400 of these are needed a year: the outward half of a robot's paddle-shaped arm, two to a robot and alike on both sides. It closes over a translucent rim, 10 mm thick, whose outline has a 54 mm radius round the pivot and 37 mm at the tip, with centres 299 mm apart. A metal plate lies behind the rim. M3 screws come through it on the arm's middle line, 39 mm above the pivot and 45, 165 and 290 mm below; at the lower three the rim has 8.6 mm holes, and at the upper one it is open, up to a light strip 44 mm from the pivot. At the pivot a plug and its lead stand 11 mm above the rim's outer face. The shell may stand out 50 mm at most. Visitors will pull at the tip with up to 100 N, and the surface is wiped daily.

A smooth dome with exact bosses inside, 400 times a year, justifies a mould of this modest size. I choose ABS because it is tough and takes paint well.

The shell is 21.5 mm high at the pivot, where the plug needs room, and falls to 13 mm at the tip. The wall is 2.5 mm. The edge is well rounded, and the sides taper so that it leaves the mould.

Four bosses reach 10.2 mm past the shell's edge, through the rim, and stand on the metal plate. The screws therefore clamp plastic on metal and spare the rim, but only while it is no thicker than the bosses are long. Bosses of 10 mm would have nothing to spare: a rim of 10.1 mm would be squeezed, and would hold them 0.1 mm off the plate. I ask the rim's designer to hold it to 10 ± 0.1 mm, which means milling it to thickness, since plastic sheet varies by more. That leaves 0.1 to 0.3 mm between the rim and the shell's edge. A thin bead of neutral silicone fills this gap, so that the rim doesn't rattle. Each boss is 8 mm at its foot and takes an M3 insert in a 4 mm hole, 9 deep. Beyond that it is cored nearly to the skin, which limits sink marks.

A 100 N pull at the very tip, 336 mm below the pivot, can load the second boss with 100 × 375 / 84 = 446 N. That is a lot for an M3 insert in ABS and has to be tested.

CAD program (CadQuery, mm):

```python
"""Fin outer."""

import math
import cadquery as cq

FIN_R0 = 54
FIN_R1 = 37
FIN_LENGTH = 390
FIN_WALL = 2.5
RIM_T = 10
BOSS_L = RIM_T + 0.2  # the rim is held to 10 ± 0.1, so the screws never squeeze it
FIN_OUT = 21.5
FIN_OUT_TIP = 13
FIN_SCREWS = (39, -45, -165, -290)


def sin(a): return math.sin(math.radians(a))


def cos(a): return math.cos(math.radians(a))


def tan(a): return math.tan(math.radians(a))


def four(x, y, y0=0): return [(sx * x, y0 + sy * y) for sy in (-1, 1) for sx in (-1, 1)]


def fin_outline(inset=0, r0=FIN_R0, r1=FIN_R1):
    """A tapered paddle that hangs from its pivot toward -y."""
    span = FIN_LENGTH - FIN_R0 - FIN_R1
    a = math.degrees(math.asin((r0 - r1) / span))
    top, tip = ((r0 - inset) * cos(a), -(r0 - inset) * sin(a)), ((r1 - inset) * cos(a), -span - (r1 - inset) * sin(a))
    return (
        cq.Workplane("XY")
        .moveTo(*top)
        .threePointArc((0, r0 - inset), (-top[0], top[1]))
        .lineTo(-tip[0], tip[1])
        .threePointArc((0, -span - r1 + inset), tip)
        .close()
    )


def fin_body(high, high_tip, crown, inset=0):
    """Half a fin over its rim: so high at the pivot and at the tip, rounded off over crown."""
    rings = []
    for turn in range(0, 91, 10):
        slope = math.degrees(math.atan((high - high_tip) * sin(turn) / (FIN_LENGTH - FIN_R0 - FIN_R1)))
        ring = fin_outline(inset + (crown - inset) * (1 - cos(turn)) + 1.5 * sin(turn)).val()
        rings.append(ring.moved(cq.Location(cq.Vector(0, 0, (high - inset) * sin(turn)), cq.Vector(1, 0, 0), slope)))
    return cq.Solid.makeLoft(rings)


def cone(x, y, z0, z1, diameter, draft):
    """Diameter at z0, growing toward z1."""
    return cq.Solid.makeCone(diameter / 2, diameter / 2 + (z1 - z0) * tan(draft), z1 - z0, cq.Vector(x, y, z0))


def insert_boss(y, z, size, skin):
    """A boss from z up to the skin, and its hole for an insert, cored to the wall."""
    lines = [cq.Edge.makeLine(cq.Vector(px, py, -1), cq.Vector(px, py, 2 * FIN_OUT)) for px, py in four(2, 2, y)]
    top = min(max(v.Z for v in line.intersect(skin).Vertices()) for line in lines)
    boss = cone(0, y, z, top + 14, 2 * size + 2, 0.6).intersect(skin)
    cored = [
        cq.Solid.makeCylinder((size + 1) / 2, 9, cq.Vector(0, y, z)),
        cone(0, y, z + 9, max(top - 1, z + 10), size + 1, -0.6),
    ]
    return boss, cored


skin = fin_body(FIN_OUT, FIN_OUT_TIP, 33)
room = fin_body(FIN_OUT, FIN_OUT_TIP, 33, FIN_WALL)
boss_skin = fin_body(FIN_OUT, FIN_OUT_TIP, 33, 1)

result = cq.Workplane(obj=skin).cut(room)
for y in FIN_SCREWS:
    boss, cored = insert_boss(y, -BOSS_L, 3, boss_skin)
    result = result.union(cone(0, y, -BOSS_L, 1, 8, 0.6).fuse(boss))
    for hole in cored:
        result = result.cut(hole)
```
